- Backbone of an eight-rotor camera drone: carries everything and lands on it. Datum: ground under the centre, nose −y, mm.
- Motor cans Ø8.5 × 20: shaft up at (±43.5, ±51.3), face z 48.4; shaft down at (±51.3, ±43.5), face z 14.6. Leads leave the back ends. Propellers Ø55 at z 51.7 and 12.5.
- Board 26 × 58 × 0.8, corners R3, y −26 to 32, on 2 mm foam, underside z 16.
- Camera barrel Ø8.4 along y at z 21, from y −43.2; boards 14 wide, y −34.3 to −28.2.
- Pack 25 × 40 × 8, centred, top z 12.8, changed by hand. Its head and the battery plug, 7 wide × 3.2 high, lie behind it at x −3.5, z 7.7, y 20 to 32; the plug hangs on leads from the board, and passes down through the floor at the tail.
- Cover seats at z 21; half width 5.9 at y −44.5, 17.6 at 0, 11.2 at its end, y 40.5. Nose boss Ø11.4 × 1.
- Landing loads: 5 N down per motor pair, 7.8 N from the pack, 11 N up per foot. Set-up plug: 35 N down at (−6.2, −22).
- 70 °C in storage; 200 a year.

Hull, arms, sleeves and legs are one ABS filament print, since 200 a year will not pay for moulds and ABS stands 70 °C. It prints upright, so the motor bores are vertical and the cover's seat is a top face.

The bores are drilled to 8.4 mm for the 8.5 mm cans. A 1.2 mm slit lets each sleeve spring, and a ledge with a 6.8 mm opening stops can and end plug. Notches at the back ends pass the leads.

Two rails of 2.3 × 6 mm carry each pair. The longer one alone would see 5 N × 46 mm / 9.8 mm³ = 23 MPa, about two thirds of what ABS bears. Each foot stands on two oval braces.

A 1.2 mm floor parts the board from the pack. Ribs locate the board with 0.3 mm play, and a bulkhead pocket and half-bore take the camera. Below, stops turn round the pack's corners, and four side pegs take rubber bands. The front stop also stiffens the floor under the set-up plug.

CAD program (FreeCAD, mm):

```python
"""Frame."""

import math
import FreeCAD as App
import Part
from FreeCAD import Vector

STATION_R, ARM_ANGLE, PAIR_PITCH = 67, 45, 11
UP = Vector(0, 0, 1)
ALONG = App.Rotation(UP, ARM_ANGLE).multVec(Vector(1, 0, 0))
ACROSS = UP.cross(ALONG)
UPPER = ALONG * STATION_R + ACROSS * (PAIR_PITCH / 2)
LOWER = ALONG * STATION_R - ACROSS * (PAIR_PITCH / 2)
UPPER_FACE, LOWER_FACE = 48.4, 14.6  # heights of the motors' faces
SLEEVE_D, SLEEVE_Z0, SLEEVE_Z1, SLEEVE_EDGE, SLEEVE_WAIST = 11.6, 24.4, 39, 0.6, 2
BORE_D, BORE_LEAD = 8.4, 0.3  # drilled to size after printing; the slit sleeve springs open by 0.1 on the can of an 8520 motor
RELIEF_D, RELIEF_H = 8.8, 0.8  # the drill runs out here, and its point stays off the ledge
THROAT_D = 7.6
LEDGE_D, LEDGE_T = 6.8, 0.8  # the ledge under can and end plug, which takes the push on a propeller
COLLAR_D, COLLAR_H = 10.2, 0.6
SLIT_W, NOTCH_W, NOTCH_H = 1.2, 1.8, 2.7
END_RAIL = (Vector(7.3, 38.5, 15.3), Vector(42, 54, 32.5))
SIDE_RAIL = (Vector(14, 9.4, 15.7), Vector(52, 39.5, 32.3))
RAIL_T, RAIL_H, RAIL_BLEND = 2.3, 6, 2
STRUTS = [(0.79, 0.51), (0.32, 0.38)]  # shares of the end rail and of the side rail
STRUT_T, STRUT_H, STRUT_BLEND = 1.7, 4.2, 1
FOOT, FOOT_D, FOOT_H, FOOT_DOME, FOOT_EDGE = Vector(26.5, 35, 0), 4.8, 6.9, 2.3, 0.5
KNEE_Z, BRACE_ROOTS = 3.9, [Vector(7, 37.8, 16), Vector(15.3, 10.8, 14.5)]
BRACE_T, BRACE_H, KNEE_BLEND, BRACE_BLEND = 3.7, 5.2, 1.5, 1.2
HULL = [(-44.5, 6.8), (-37, 10), (-29.5, 13.4), (-22, 16), (-12, 17.2), (0, 17.6), (10, 17.4), (18, 16.9), (26, 15.7), (34, 13.6), (42, 10.8)]
BELLY = [(-46, 12.6), (0, 10.3), (46, 12.6)]  # y, height
NOSE_Y, TAIL_Y, SEAM_Z = HULL[0][0], HULL[-1][0], 21
HULL_WALL, BILGE_R, CORNER_R = 1.4, 1.5, 2.5
FLOOR_Z, FLOOR_T = 14, 1.2
BAY_Y = -30.5  # the recess for the cell and its plug runs from here to the tail
FLOOR_WINDOWS = [(0, -6, 13, 14), (0, 11, 13, 12), (0, 26.5, 13, 7), (-3.5, 37.2, 9, 6.2)]  # x, y, width, length; the last passes the battery plug
LEAD_NOTCHES, LEAD_NOTCH_H = [(-27, 5), (19, 4)], 2.4  # in the rim: y, width
FIT = 0.3  # play of the canopy and of the board in the frame
RIB_T, RIB_LEAD = HULL_WALL, 0.4
FENCE_Y = 12.5  # ribs that guide the board and brace the wall behind the side rails
STOP_Z, STOP_RETURN, CELL_PLAY = 9.6, 4, 0.3  # stops round the cell's ends
SADDLE_L, CRADLE_Z, CAMERA_PLAY = 4.2, 18, 0.2  # the camera's seat
CELL_PEG_Y, CELL_PEG_Z, CELL_PEG_D = (-7, 7), 13.8, 2.2
BOSS_D = 11.4
BOSS_T = 1
PEG_HEAD, BAND_GAP = 0.9, 0.4
CELL_CORD = 1.2
CAN_L = 20
SEATS = [(UPPER, SLEEVE_Z1 + COLLAR_H, UPPER_FACE - CAN_L, 1), (LOWER, SLEEVE_Z0, LOWER_FACE + CAN_L, -1)]  # axis, mouth, shoulder, way out
BOARD_W = 26
BOARD_L = 58
BOARD_T = 0.8
BOARD_Y, BOARD_MIDDLE = 2, 1  # the board's origin in the craft, and its outline's middle behind that
BOARD_FRONT, BOARD_BACK = BOARD_Y + BOARD_MIDDLE - BOARD_L / 2, BOARD_Y + BOARD_MIDDLE + BOARD_L / 2
BOARD_PAD = (24, 48, 2)
BOARD_Z = FLOOR_Z + BOARD_PAD[2]
BOARD_TOP = BOARD_Z + BOARD_T
CAMERA_W = 14
CAMERA_L = 15
LENS_D = 8.4
LENS_L = 6.4
LENS_MOUNT = 2.5
MOUNT_W = 9.4
LENS_BORE = LENS_D + 2 * CAMERA_PLAY  # half in the frame and half in the canopy; its mouth clears 120 degrees from the glass's rim
CAMERA_Y = NOSE_Y + BOSS_T + FIT
SENSOR_Y, CAMERA_BACK = CAMERA_Y + LENS_L + LENS_MOUNT, CAMERA_Y + CAMERA_L
CELL_W = 25
CELL_L = 40
CELL_Y = 0
FAR = 4 * STATION_R


def between(rows, y, column=1):
    """A column of a table of rows at any y, on the parabola through the three nearest rows."""
    near = sorted(rows, key=lambda row: abs(row[0] - y))[:3]
    return sum(a[column] * math.prod((y - b[0]) / (a[0] - b[0]) for b in near if b is not a) for a in near)


def seams(whole, *parts):
    """The edges of a union that none of its parts had."""
    old = Part.makeCompound([edge for part in parts for edge in part.Edges])
    new = []
    for edge in whole.Edges:
        middle = edge.valueAt((edge.FirstParameter + edge.LastParameter) / 2)
        if old.distToShape(Part.Vertex(middle))[0] > 0.001:
            new.append(edge)
    return new


def rounded_box(corner, size, radius, way):
    """A box whose edges along one way are rounded."""
    box = Part.makeBox(size[0], size[1], size[2], corner)
    return box.makeFillet(radius, [e for e in box.Edges if e.tangentAt(e.FirstParameter).cross(way).Length < 0.01])


def arm_box(middle, length, width, height):
    """A box round its middle, turned along the arm."""
    box = Part.makeBox(length, width, height, Vector(-length / 2, -width / 2, -height / 2))
    box.Placement = App.Placement(middle, App.Rotation(UP, ARM_ANGLE))
    return box


def spar(a, b, thick, high, oval=False):
    """A bar from a to b whose section stands upright: round-edged, or oval."""
    left = UP.cross(b - a).normalize()
    side, top = left * (thick / 2), UP * (high / 2)
    if oval:
        outline = [Part.Ellipse(a + top, a - side, a).toShape()]
    else:
        flat = UP * ((high - thick) / 2)
        outline = [
            Part.LineSegment(a + side - flat, a + side + flat).toShape(),
            Part.Arc(a + side + flat, a + top, a - side + flat).toShape(),
            Part.LineSegment(a - side + flat, a - side - flat).toShape(),
            Part.Arc(a - side - flat, a - top, a + side - flat).toShape(),
        ]
    return Part.Face(Part.Wire(outline)).extrude(b - a)


def peg(y, z, d, cord):
    """A peg for a rubber band, on the left side; its head stands half a cord proud."""
    skin, neck = between(HULL, y), BAND_GAP + cord + 0.1
    pin = Part.makeCylinder(d / 2, HULL_WALL + neck, Vector(skin - HULL_WALL, y, z), Vector(1, 0, 0))
    return pin.fuse(Part.makeCylinder((d + cord) / 2, PEG_HEAD, Vector(skin + neck, y, z), Vector(1, 0, 0)))


def hull_plan(inset=0, nose=NOSE_Y, tail=TAIL_Y):
    """The hull's outline from above, or with an inset that of the room in it."""
    ys = [nose, *(y for y, _ in HULL[1:-1]), tail]
    side = [(between(HULL, y) - inset * math.hypot(1, between(HULL, y + 0.5) - between(HULL, y - 0.5)), y) for y in ys]
    radius = max(CORNER_R - inset, FIT)
    curve = Part.BSplineCurve()
    curve.interpolate([Vector(x, y, 0) for x, y in side])
    left = curve.toShape()
    trims, corners, arcs = [], [], []
    for y, way in ((nose, 1), (tail, -1)):
        # Slide the corner's circle along the side until it touches the end
        low, high = left.FirstParameter, left.LastParameter
        for _ in range(60):
            t = (low + high) / 2
            touch, along = left.valueAt(t), left.tangentAt(t)
            centre = touch + Vector(-along.y, along.x, 0) * radius
            if centre.y < y + way * radius:
                low = t
            else:
                high = t
        corner = Vector(centre.x, y, 0)
        middle = centre + (touch + corner - centre * 2).normalize() * radius
        trims.append(t)
        corners.append(corner)
        arcs.append(Part.Arc(corner, middle, touch).toShape())
    half = [arcs[0], curve.toShape(trims[0], trims[1]), arcs[1]]
    other = [edge.mirror(Vector(0, 0, 0), Vector(1, 0, 0)) for edge in reversed(half)]
    front, back = [Part.LineSegment(Vector(-p.x, p.y, 0), p).toShape() for p in corners]
    return Part.Face(Part.Wire([front, *half, back, *other]))


def arm():
    """The rear left arm: twin slit sleeves on two rails and two struts."""
    sleeve_r = SLEEVE_D / 2
    reach = math.sqrt((sleeve_r + SLEEVE_WAIST) ** 2 - (PAIR_PITCH / 2) ** 2)
    outer, inner = ALONG * (STATION_R + reach), ALONG * (STATION_R - reach)  # centres of the waist's arcs
    share = sleeve_r / (sleeve_r + SLEEVE_WAIST)
    upper_out, upper_in = UPPER + (outer - UPPER) * share, UPPER + (inner - UPPER) * share
    lower_out, lower_in = LOWER + (outer - LOWER) * share, LOWER + (inner - LOWER) * share
    pair = Part.Face(Part.Wire([
        Part.Arc(upper_out, UPPER + ACROSS * sleeve_r, upper_in).toShape(),
        Part.Arc(upper_in, inner + ALONG * SLEEVE_WAIST, lower_in).toShape(),
        Part.Arc(lower_in, LOWER - ACROSS * sleeve_r, lower_out).toShape(),
        Part.Arc(lower_out, outer - ALONG * SLEEVE_WAIST, upper_out).toShape(),
    ]))
    pair.translate(UP * (SLEEVE_Z0 - RAIL_BLEND))
    limb = pair.extrude(UP * (SLEEVE_Z1 - SLEEVE_Z0 + RAIL_BLEND))
    limb = limb.makeFillet(SLEEVE_EDGE, [e for e in limb.Edges if e.CenterOfMass.z > SLEEVE_Z1 - 0.01])
    for rail in (END_RAIL, SIDE_RAIL):
        bar = spar(*rail, RAIL_T, RAIL_H)
        joined = limb.fuse(bar)
        limb = joined.makeFillet(RAIL_BLEND, seams(joined, limb, bar))
    for shares in STRUTS:
        ends = [a + (b - a) * share for (a, b), share in zip((END_RAIL, SIDE_RAIL), shares)]
        bar = spar(*ends, STRUT_T, STRUT_H, oval=True)
        joined = limb.fuse(bar)
        limb = joined.makeFillet(STRUT_BLEND, seams(joined, limb, bar))
    limb = limb.cut(arm_box(ALONG * STATION_R + UP * (SLEEVE_Z0 - RAIL_BLEND), SLEEVE_D + 2, PAIR_PITCH + SLEEVE_D + 2, 2 * RAIL_BLEND))
    rim = [e for e in limb.Edges
           if all(abs(p.z - SLEEVE_Z0) < 0.01 for p in [e.CenterOfMass] + [v.Point for v in e.Vertexes])]
    limb = limb.makeChamfer(BORE_LEAD, rim)
    limb = limb.fuse(Part.makeCylinder(COLLAR_D / 2, 2 * COLLAR_H, UPPER + UP * (SLEEVE_Z1 - COLLAR_H)))
    # Motor seats: lead-in, bore, relief, ledge, throat and slit
    for place, mouth, seat, out in SEATS:
        far, relief = mouth - out * CAN_L, seat + out * RELIEF_H
        profile = [(0, mouth), (BORE_D / 2 + BORE_LEAD, mouth), (BORE_D / 2, mouth - out * BORE_LEAD), (BORE_D / 2, relief),
                   (RELIEF_D / 2, relief), (RELIEF_D / 2, seat), (LEDGE_D / 2, seat), (LEDGE_D / 2, seat - out * LEDGE_T),
                   (THROAT_D / 2, seat - out * (LEDGE_T + THROAT_D - LEDGE_D)), (THROAT_D / 2, far), (0, far), (0, mouth)]
        bore = Part.Face(Part.makePolygon([place + ALONG * r + UP * z for r, z in profile]))
        limb = limb.cut(bore.revolve(place, UP, 360))
        limb = limb.cut(arm_box(place + ALONG * (SLEEVE_D / 2) + UP * SLEEVE_Z1, SLEEVE_D / 2, SLIT_W, SLEEVE_Z1))
    # Open notches for the leads: a motor goes in and comes out with its plug on
    for place, rim_z in ((UPPER, SLEEVE_Z0), (LOWER, SLEEVE_Z1)):
        limb = limb.cut(arm_box(place - ALONG * (SLEEVE_D / 2) + UP * rim_z, SLEEVE_D / 2, NOTCH_W, 2 * NOTCH_H))
    return limb


def leg():
    """The rear left leg: a foot on two braces."""
    braces = [spar(FOOT + UP * KNEE_Z, root, BRACE_T, BRACE_H, oval=True) for root in BRACE_ROOTS]
    foot = Part.makeCylinder(FOOT_D / 2, FOOT_H, FOOT)
    foot = foot.makeFillet(FOOT_DOME, [e for e in foot.Edges if e.CenterOfMass.z > FOOT_H - 0.01])
    fork = braces[0].fuse(braces[1])
    limb = foot.fuse(fork)
    limb = limb.makeFillet(KNEE_BLEND, seams(limb, foot, fork))
    return limb.makeChamfer(FOOT_EDGE, [e for e in limb.Edges if e.CenterOfMass.z < 0.01])


def slab(x0, y0, y1, top):
    """A strip of the hull's plan, from x0 out into the left wall."""
    strip = Part.makeBox(FAR, y1 - y0, top - FLOOR_Z, Vector(x0, y0, FLOOR_Z))
    return strip.common(hull_plan(HULL_WALL / 2).extrude(UP * FAR))


def flare(width, length, y, z, rise):
    """A lead-in that widens by 45 degrees from a rectangle at height z, upwards or downwards."""
    out = abs(rise)
    mouth = Part.makeWedge(-width / 2, 0, -length / 2, -length / 2 - out, -width / 2 - out,
                           width / 2, out, length / 2, length / 2 + out, width / 2 + out)
    mouth.rotate(Vector(0, 0, 0), Vector(1, 0, 0), math.copysign(90, rise))
    mouth.translate(Vector(0, y, z))
    return mouth


def pocket(width, y0, y1, top):
    """The room for a piece that is set in from above, with a lead-in round its mouth."""
    room = Part.makeBox(width, y1 - y0, top - FLOOR_Z - RIB_LEAD, Vector(-width / 2, y0, FLOOR_Z))
    return room.fuse(flare(width, y1 - y0, (y0 + y1) / 2, top - RIB_LEAD, RIB_LEAD))


def camera_cradle():
    """The left half of a bulkhead whose pocket takes the camera's two boards, and whose back stops the flight board."""
    cradle = slab(0, CAMERA_BACK + CAMERA_PLAY, BOARD_FRONT - FIT, CRADLE_Z).multiFuse([
        slab(MOUNT_W / 2 + FIT, SENSOR_Y - CAMERA_PLAY - RIB_T, SENSOR_Y, CRADLE_Z),
        Part.makeBox(CAMERA_W / 2 + CAMERA_PLAY + RIB_T, CAMERA_BACK + CAMERA_PLAY - SENSOR_Y, CRADLE_Z - FLOOR_Z, Vector(0, SENSOR_Y, FLOOR_Z)),
    ]).removeSplitter()
    cradle = cradle.cut(pocket(CAMERA_W + 2 * CAMERA_PLAY, SENSOR_Y - CAMERA_PLAY, CAMERA_BACK + CAMERA_PLAY, CRADLE_Z))
    return cradle.cut(pocket(BOARD_W + 2 * FIT, BOARD_FRONT - FIT, BOARD_BACK + FIT, CRADLE_Z))


def board_fences():
    """The left half of the ribs beside and behind the flight board."""
    fences = [slab(0, y - RIB_T, y + RIB_T, BOARD_TOP) for y in (-FENCE_Y, FENCE_Y)]
    fences.append(slab(0, BOARD_BACK + FIT, BOARD_BACK + FIT + RIB_T, BOARD_TOP))
    return Part.makeCompound(fences).cut(pocket(BOARD_W + 2 * FIT, BOARD_FRONT - FIT, BOARD_BACK + FIT, BOARD_TOP))


def cell_stops():
    """The left half of two ribs across the bay, which turn round the cell's corners."""
    x, y = CELL_W / 2 + CELL_PLAY, CELL_L / 2 + CELL_PLAY
    height = FLOOR_Z - FLOOR_T - STOP_Z
    stops = Part.makeBox(x + RIB_T, 2 * (y + RIB_T), height, Vector(0, CELL_Y - y - RIB_T, STOP_Z))
    stops = stops.cut(Part.makeBox(FAR, 2 * (y - STOP_RETURN), height, Vector(-FAR / 2, CELL_Y - y + STOP_RETURN, STOP_Z)))
    stops = stops.cut(Part.makeBox(2 * x, 2 * y, height, Vector(-x, CELL_Y - y, STOP_Z)))
    return stops.cut(flare(2 * x, 2 * y, CELL_Y, STOP_Z + FIT, -FIT))


def make_frame():
    rear_arm, rear_leg = arm(), leg()
    room, land = hull_plan(HULL_WALL, NOSE_Y + SADDLE_L, TAIL_Y - HULL_WALL), hull_plan(-RAIL_BLEND, NOSE_Y - RAIL_BLEND, TAIL_Y + RAIL_BLEND)
    half = hull_plan().extrude(UP * (SEAM_Z + 2 * RAIL_BLEND))
    belly = [Vector(-FAR, y, z) for y, z in BELLY]
    under = Part.makePolygon([belly[-1], Vector(-FAR, BELLY[-1][0], 0), Vector(-FAR, BELLY[0][0], 0), belly[0]])
    below = Part.Face(Part.Wire([Part.Arc(*belly).toShape(), *under.Edges]))
    half = half.cut(below.extrude(Vector(2 * FAR, 0, 0)))
    bottom = min(half.Faces, key=lambda face: face.CenterOfMass.z)
    half = half.makeFillet(BILGE_R, bottom.Edges)
    half = half.common(Part.makeBox(FAR, 2 * FAR, FAR, Vector(0, -FAR, 0)))
    arms = [rear_arm, rear_arm.mirror(Vector(0, 0, 0), Vector(0, 1, 0))]
    joined = half.multiFuse(arms)
    half = joined.makeFillet(RAIL_BLEND, seams(joined, half, *arms))
    legs = [rear_leg, rear_leg.mirror(Vector(0, 0, 0), Vector(0, 1, 0))]
    joined = half.multiFuse(legs)
    end_y = (BRACE_ROOTS[0].y + BRACE_ROOTS[1].y) / 2
    half = joined.makeFillet(BRACE_BLEND, [e for e in seams(joined, half, *legs) if abs(e.CenterOfMass.y) > end_y])
    half = half.multiFuse([peg(y, CELL_PEG_Z, CELL_PEG_D, CELL_CORD) for y in CELL_PEG_Y])
    # The canopy's seat, the equipment room, and the cell's bay under its floor
    hollows = [
        land.translated(UP * SEAM_Z).extrude(UP * SEAM_Z),
        room.translated(UP * FLOOR_Z).extrude(UP * SEAM_Z),
        room.extrude(UP * (FLOOR_Z - FLOOR_T)).common(Part.makeBox(FAR, FAR, FAR, Vector(-FAR / 2, BAY_Y, 0))),
    ]
    # Notches in the rim: the motor leads are laid in from above, and the canopy shuts them in
    for y, width in LEAD_NOTCHES:
        corner = Vector(between(HULL, y) - HULL_WALL / 2 - RAIL_BLEND, y - width / 2, SEAM_Z - LEAD_NOTCH_H)
        hollows.append(rounded_box(corner, (2 * RAIL_BLEND, width, 2 * LEAD_NOTCH_H), LEAD_NOTCH_H / 2, Vector(1, 0, 0)))
    # The recess for the canopy's nose boss, and the saddle for the lens barrel
    for radius, depth in ((BOSS_D / 2 + FIT, BOSS_T + FIT), (LENS_BORE / 2, SADDLE_L + FIT)):
        hollows.append(Part.makeCylinder(radius, 2 * depth, Vector(0, NOSE_Y - depth, SEAM_Z), Vector(0, 1, 0)))
    for hollow in hollows:
        half = half.cut(hollow)
    half = half.multiFuse([camera_cradle(), board_fences(), cell_stops()])
    frame = half.fuse(half.mirror(Vector(0, 0, 0), Vector(1, 0, 0))).removeSplitter()
    for x, y, width, length in FLOOR_WINDOWS:
        corner = Vector(x - width / 2, y - length / 2, FLOOR_Z - FLOOR_T)
        frame = frame.cut(rounded_box(corner, (width, length, FLOOR_T), CORNER_R, UP))
    return frame


result = make_frame()
Part.show(result)
```
